On each side of a robot's lift, a vertical post of 30 mm slides 60 mm through a fixed guide, which takes up to 8 kN fore and aft in a dry, dusty hall. Design the guide that holds the post's lined bush, 34 mm outside and 40 long: the supporting wall's face runs fore and aft 21 mm beside the post's axis, with a setting shim of about 1 mm on it, and offers M10 threads 32 mm ahead of and behind the axis, 10 and 29 mm above the bush's lower end. The yearly need is 1,600.

The side force runs along the wall, so the screws must hold by grip. Four M10 at about 25 kN each hold 15 kN at a friction of 0.15, against 8 kN.

I mill the block from 6061-T6. The back, the top and the bush seat are cut in one set-up, so the bore stands parallel to the face that lies on the shim. The block is 40 high, like the bush, which then carries 8,000 / (30 × 40) = 6.7 MPa.

The back is 20 thick and 88 wide, to reach past the screws. Round the bush the outside is a half circle of 22 radius, which leaves a 5 mm wall. Fillets of 9 join it to the wings. They would foul the screw heads, so 18 mm spot faces are cut into them, and each head sits on the full 20 mm.

CAD program (FreeCAD, mm):

```python
"""Guide block. About the post's axis, with z = 0 at the bush's lower end; the face at -x lies on the setting shim."""

import math

import FreeCAD as App
import Part
from FreeCAD import Vector

POST_BUSH_D = 34
GUIDE_W, GUIDE_H, GUIDE_T, GUIDE_R, GUIDE_SPOT, GUIDE_SCREWS = 88, 40, 20, 22, 18, [(y, z) for y in (-32, 32) for z in (10, 29)]
CLEAR = {3: 3.4, 4: 4.5, 5: 5.5, 6: 6.6, 8: 9, 10: 11, 12: 13.5}
DOWN = Vector(0, 0, -1)


def drilled(mouth_at, diameter, depth, direction=DOWN):
    return Part.makeCylinder(diameter / 2, depth, mouth_at, direction)


def sunk(mouth_at, diameter, depth, mouth):
    """A hole with a 90 degree countersink or lead-in."""
    lead_in = Part.makeCone(mouth / 2, diameter / 2 - 0.1, (mouth - diameter) / 2 + 0.1, mouth_at, DOWN)
    return drilled(mouth_at, diameter, depth).fuse(lead_in)


def bored(mouth_at, diameter, depth):
    return sunk(mouth_at, diameter, depth, diameter + 1)


def guide_outline():
    r = 9  # fillet between the round nose and the flange
    y = math.sqrt((GUIDE_R + r) ** 2 - r ** 2)  # height of the fillet's centre, at x = r
    half = math.atan2(y, r) / 2
    mid_x, mid_y = r - r * math.cos(half), y - r * math.sin(half)
    end_x, end_y = r * GUIDE_R / (GUIDE_R + r), y * GUIDE_R / (GUIDE_R + r)

    flange = Part.makePolygon([
        Vector(0, y, 0),
        Vector(0, GUIDE_W / 2, 0),
        Vector(-GUIDE_T, GUIDE_W / 2, 0),
        Vector(-GUIDE_T, -GUIDE_W / 2, 0),
        Vector(0, -GUIDE_W / 2, 0),
        Vector(0, -y, 0),
    ])
    nose = [
        Part.Arc(Vector(0, -y, 0), Vector(mid_x, -mid_y, 0), Vector(end_x, -end_y, 0)).toShape(),
        Part.Arc(Vector(end_x, -end_y, 0), Vector(GUIDE_R, 0, 0), Vector(end_x, end_y, 0)).toShape(),
        Part.Arc(Vector(end_x, end_y, 0), Vector(mid_x, mid_y, 0), Vector(0, y, 0)).toShape(),
    ]
    return Part.Face(Part.Wire(flange.Edges + nose))


guide = guide_outline().extrude(Vector(0, 0, GUIDE_H))
guide = guide.cut(bored(Vector(0, 0, GUIDE_H), POST_BUSH_D, GUIDE_H))
for y, z in GUIDE_SCREWS:
    mouth_at = Vector(GUIDE_R, y, z)
    guide = guide.cut(drilled(mouth_at, GUIDE_SPOT, GUIDE_R, Vector(-1, 0, 0)))
    guide = guide.cut(drilled(mouth_at, CLEAR[10], GUIDE_R + GUIDE_T, Vector(-1, 0, 0)))

result = guide.removeSplitter()
Part.show(result)
```
